A sheet-steel cabinet door, 300 wide, turns on two hidden 3 mm pins, one at the top and one at the bottom. Each is a grooved pin, 10 long and swollen to 3.1 over its inner half. It is pushed in through the door's lip and must be held by a part on the cabinet's steel front frame. That's yours.

The pin's axis stands 8.3 in front of the frame. The inside of the door's skin is 17.6 in front of it. Sideways there is room from 5.3 on the outer side of the axis to 7.5 on the inner side, where the door's gasket begins. The outer limit is the door's side lip; over the last 12.5 at each end it is cut back to 2.4 from the skin, so that it can swing past whatever holds the pin. The lip's inner face is level with the cabinet's end, less 1.2 of sheet; the pin reaches about 8 past it.

The pins sit 293 apart. Assume someone hangs 100 N on the door's free edge. It lives outdoors. Twenty a year.

Hung on the free edge, 100 N pulls each pin sideways with about 100 x 293 / 293 = 100 N, and one block also bears the 100 N downward. At 8.3 from the frame that bends the foot of a 9.5 mm square block with 0.8 N m each way, under 12 MPa. Strength decides nothing here; room and alignment do.

A piece of 9.525 square bar fits between gasket and lip and holds the pin over its full reach. It is mild steel S235, so it welds to the frame and is coated with the cabinet. Sawing it to 13 leaves 3.2 of metal beyond the pin's hole and 4.6 to the door's skin.

The 3 mm hole runs right across, 8.29 above the foot. Welding would pull two finished holes out of line and the door would bind, so both blocks are drilled only 2.8 at first, welded on with one straight rod through them, and reamed to 3 together once they are on. The model shows the finished hole.

The model, in build123d:

```python
"""Hinge block."""

from build123d import *

CUT = Mode.SUBTRACT
CABINET_T = 1.21
BOX_DEPTH = 180
HINGE_Z = 189.5
HINGE_BAR = 9.525


def boss(d, z0, z1, at=((0, 0),), plane=Plane.XY, mode=Mode.ADD):
    with Locations(*[plane.location * Pos(x, y, (z0 + z1) / 2) for x, y in at]):
        Cylinder(d / 2, abs(z1 - z0), mode=mode)


def bore(d, z0, z1, at=((0, 0),), plane=Plane.XY):
    boss(d, z0, z1, at, plane, CUT)


def outline(points, radius=0, plane=Plane.XY):
    """A polygon with rounded corners, facing along the plane's normal."""
    area = sum(a[0] * b[1] - a[1] * b[0] for a, b in zip(points, [*points[1:], points[0]]))
    with BuildSketch(plane) as sketch:
        Polygon(*(points if area > 0 else points[::-1]), align=None)
        if radius:
            fillet(sketch.vertices(), radius)
    return sketch.sketch


def oblong(x0, x1, y0, y1, radius=0, plane=Plane.XY):
    return outline([(x0, y0), (x1, y0), (x1, y1), (x0, y1)], radius, plane)


def slab(width, height, z0, z1, radius=0, mode=Mode.ADD):
    extrude(oblong(-width / 2, width / 2, -height / 2, height / 2, radius, Plane.XY.offset(z0)), z1 - z0, mode=mode)


FRAME_FACE = BOX_DEPTH + CABINET_T
HINGE_BLOCK_L = 13

with BuildPart() as hinge:
    slab(HINGE_BAR, HINGE_BAR, 0, HINGE_BLOCK_L)
    bore(3, -HINGE_BAR, HINGE_BAR, [(0, HINGE_Z - FRAME_FACE)], Plane.XZ)

result = hinge.part
```
